A vacuum gripper for 50 kg cartons has two banks of suction cups side by side. This part joins them to the robot's stem.

Datum: the centre of the stem.

- Stem above: an 84 mm foot with four M8 threads on a 67 mm circle, on the x and y axes, 12 mm deep. A 25 mm passage in it must stay open for hose and cable.
- Banks below: centres at y ±138 mm, tops flat. Each has four M6 threads at x ±63 mm and 22 mm either side of its centre, reached from above through an 8 mm lid.
- Between the banks hangs an ejector on two M5 studs, 8 mm long, at x ±52 mm.
- Each bank carries half the carton and weighs about 3.5 kg.
- Every gram here comes off the arm's payload margin.
- 200 a year.

The banks must stay level with each other and the screws come from both sides, so this is a flat plate, 146 x 386 x 18 mm, milled from 6061 in two set-ups.

Bending is mild: 28.5 kg at 78 mm from the start of the thinned part gives 22 N m, and about 7 MPa there. That allows two pockets, 104 x 115 mm and 8 mm deep, which take off half a kilogram. The rims left beside them, 21 mm wide, keep the full height and carry the bank screws.

The M6 screws go down from above, in counterbores 7 mm deep. The M8 screws come up from below, sunk 9 mm, so their heads don't stand out. The ejector's two M5 threads are blind, 12 mm deep. A 25 mm hole in the middle continues the stem's passage.

CAD program (CadQuery, mm):

```python
"""Bridge."""

import cadquery as cq

STEM_BORE = 25
STEM_PCD = 67
BRIDGE_SIZE, BRIDGE_POCKET = (146, 386, 18), (104, 115, 8, 12)  # the pocket: wide, long, deep, corner
BANK_Y = 138
BANK_WEB_Y = 22
BANK_SCREW_X = 63
EJECTOR_SCREW_X = 52
PITCH = {3: 0.5, 4: 0.7, 5: 0.8, 6: 1, 8: 1.25, 10: 1.5, 12: 1.75, 16: 2, 20: 2.5}
CLEARANCE = {3: 3.4, 4: 4.5, 5: 5.5, 6: 6.6, 8: 9, 10: 11, 12: 13.5}
CAP_HEAD = {3: 5.5, 4: 7, 5: 8.5, 6: 10, 8: 13, 10: 16, 12: 18}

BANK_SCREW_AT = [(x, y) for x in (-BANK_SCREW_X, BANK_SCREW_X) for y in (-BANK_WEB_Y, BANK_WEB_Y)]
BRIDGE_POCKET_Y = BRIDGE_SIZE[1] / 2 - BRIDGE_POCKET[1] / 2 - 18

pockets = (
    cq.Workplane("XY", origin=(0, 0, BRIDGE_SIZE[2] - BRIDGE_POCKET[2]))
    .pushPoints([(0, -BRIDGE_POCKET_Y), (0, BRIDGE_POCKET_Y)])
    .rect(*BRIDGE_POCKET[:2])
    .extrude(BRIDGE_POCKET[2])
    .edges("|Z")
    .fillet(BRIDGE_POCKET[3])
)

bridge = cq.Workplane("XY").box(*BRIDGE_SIZE, centered=(True, True, False)).cut(pockets)

# For the banks from above, and for the hose
bridge = (
    bridge.faces(">Z")
    .workplane(origin=(0, 0, 0))
    .pushPoints([(x, y + side * BANK_Y) for side in (-1, 1) for x, y in BANK_SCREW_AT])
    .cboreHole(CLEARANCE[6], CAP_HEAD[6] + 1, 7)
    .faces(">Z")
    .workplane(origin=(0, 0, 0))
    .hole(STEM_BORE)
)

# For the stem and the ejector from below
ejector_screws = [(-EJECTOR_SCREW_X, 0), (EJECTOR_SCREW_X, 0)]
bridge = (
    bridge.faces("<Z")
    .workplane(origin=(0, 0, 0))
    .polarArray(STEM_PCD / 2, 0, 360, 4)
    .cboreHole(CLEARANCE[8], CAP_HEAD[8] + 1, 9)
    .faces("<Z")
    .workplane(origin=(0, 0, 0))
    .pushPoints(ejector_screws)
    .hole(5 - PITCH[5], 12 + 3 * PITCH[5])  # tapping drill
    .faces("<Z")
    .workplane(origin=(0, 0, 0))
    .pushPoints(ejector_screws)
    .hole(5, 12)  # tapped
)

result = bridge
```
